A drone has a camera ball under its nose. On a nose-first landing, a pair of pads behind the ball must touch before it does. This is one pad of the pair; they sit side by side, one on each side of the centreline.

Datum: the ground, under the camera's axis.

- Ball: centre 68 mm above the ground, radius 36. It must stay clear to 20 degrees nose down.
- The camera's opening in the belly ends 46 mm behind the axis.
- Belly height above the ground: 64 mm at 49 behind, 60 at 109 behind.
- Other landing gear starts 262 behind.
- Load: the aircraft's 70 N, shared by the pair.
- The belly is a 1 mm plastic skin; don't dent it.
- 120 a year, for grass and hard ground.

The thin belly wants a soft block with a broad seat, so the pad is foam, cut by laser from 20 mm sheet and bonded on. The cut edge follows the belly's curve over 60 mm, and the sheet's thickness is the pad's width.

It starts 3 mm behind the camera's opening, as far forward as it can, because each millimetre aft costs tilt angle. The front edge slopes back 16 mm to the sole. Both lower corners have a radius of 10, so that the pad slides over grass and doesn't tear.

About 21 mm of flat sole remains: 35 N / (20 x 21) = 0.08 MPa. Rolling on the front radius, the ball touches at about 22 degrees nose down. At 20 degrees it is only 3.6 mm clear of the ground, so the foam must be a grade firm enough to give less than that with 35 N on the radius. Compressed foam takes some of that margin, so it wants a drop test.

The part in build123d (millimetres):

```python
"""Nose pad.

In the pad's outline x runs aft from the aircraft's nose, with the camera's axis at 110, and y runs up from the hull's seam, 160 above the ground.
The pad's width runs along z. The functions for the hull have x across, y aft and z up.
"""

import math
from functools import cache
from build123d import *

SEAM_Z = 160  # above the ground
POD = [  # station, half width, height, depth
    (0, 9, 12, 11), (6, 25, 22, 22), (15, 44, 32, 34), (30, 62, 43, 50), (50, 76, 52, 64), (75, 87, 60, 77),
    (110, 95, 67, 88), (150, 99, 72, 95), (200, 101, 75, 99), (280, 101, 78, 101), (360, 99, 81, 102),
    (450, 94, 82, 102), (550, 84, 78, 101), (620, 76, 72, 98), (700, 68, 63, 84), (800, 60, 54, 62),
    (900, 54, 47, 49), (1000, 48, 42, 41), (1170, 39, 33, 33), (1270, 31, 27, 27), (1345, 22, 21, 21)]
FULLNESS = {1: 2.3, -1: 3.0}  # of the back and of the belly
DRAFT = 3
SKID_T = 20
NOSE_PAD = (159, 219)  # two side by side keep the camera off the ground
UP = (0, 0, 1)


def polar(radius, degrees):
    return radius * math.cos(math.radians(degrees)), radius * math.sin(math.radians(degrees))


def steps(first, last, count):
    return [first + (last - first) * k / count for k in range(count + 1)]


def solve(rising, low, high):
    """Where a rising function passes zero."""
    for _ in range(30):
        middle = (low + high) / 2
        low, high = (low, middle) if rising(middle) > 0 else (middle, high)
    return low


def row_at(rows, at):
    """The sizes at one place, on smooth curves through the rows that never overshoot them."""
    k = max(0, min(len(rows) - 2, sum(row[0] <= at for row in rows) - 1))
    step = rows[k + 1][0] - rows[k][0]
    t = (at - rows[k][0]) / step

    def slope(i, c):
        p, q = ((rows[j + 1][c] - rows[j][c]) / (rows[j + 1][0] - rows[j][0]) for j in (max(i - 1, 0), min(i, len(rows) - 2)))
        return 2 * p * q / (p + q) * step if p * q > 0 else 0

    return [(1 - t) ** 2 * ((1 + 2 * t) * rows[k][c] + t * slope(k, c)) + t * t * ((3 - 2 * t) * rows[k + 1][c] + (t - 1) * slope(k + 1, c))
            for c in range(1, len(rows[0]))]


def outline(*runs):
    """A closed wire: a spline through each run of points, and a straight line over each gap between runs."""
    runs, edges = [[Vector(p) for p in run] for run in runs], []
    for run, following in zip(runs, runs[1:] + runs[:1]):
        if len(run) > 1:
            edges.append(Edge.make_spline(run, parameters=list(range(len(run)))))
        if (run[-1] - following[0]).length > 1e-6:
            edges.append(Edge.make_line(run[-1], following[0]))
    return Wire(edges)


def pod_point(y, side, angle, inset=0):
    """A point of the back (side 1) or belly (-1), so many degrees round from the seam at +x, inset under the skin."""
    def skin(y, angle):
        half, high, deep = row_at(POD, y)
        c, s = polar(1, min(max(angle, 0), 180))
        r = (abs(c) ** FULLNESS[side] + abs(s) ** FULLNESS[side]) ** (-1 / FULLNESS[side])
        z = (high if side > 0 else deep) * r * s
        return Vector((half - z * math.tan(math.radians(DRAFT))) * r * c, y, side * z)

    along = skin(y, angle + 0.5) - skin(y, angle - 0.5)
    normal = Vector(along.Z, 0, -along.X).normalized() * side
    flare = (skin(y + 0.5, angle) - skin(y - 0.5, angle)).dot(normal)
    point = skin(y, angle) - normal * inset * math.hypot(1, flare)
    return point if 0 < angle < 180 else Vector(point.X, y, 0)


def belly(y, x, inset=0, splay=0):
    """The height of the belly at x, in a frame that is turned outward by the splay."""
    def turned(angle):
        return pod_point(y, -1, angle, inset).rotate(Axis.Y, splay)

    return turned(solve(lambda angle: x - turned(angle).X, 1, 120)).Z


def plate(sketch, thickness):
    with BuildPart() as part:
        extrude(sketch, amount=thickness, dir=UP)
    return part.part


@cache
def make_nose_pad():
    front, back = NOSE_PAD
    top = [(y, belly(y, 0)) for y in steps(front, back, 6)]
    with BuildSketch() as shape:
        add(Face(outline(top, [(back - 6, -SEAM_Z)], [(front + 16, -SEAM_Z)])))
        fillet(shape.vertices().group_by(Axis.Y)[0], 10)
    return plate(shape.sketch, SKID_T)


def turned(profile):
    """A round piece from its outline of radius and height."""
    with BuildPart() as part:
        with BuildSketch(Plane.XZ):
            Polygon(*profile, align=None)
        revolve(axis=Axis.Z)
    return part.part


result = make_nose_pad()
```
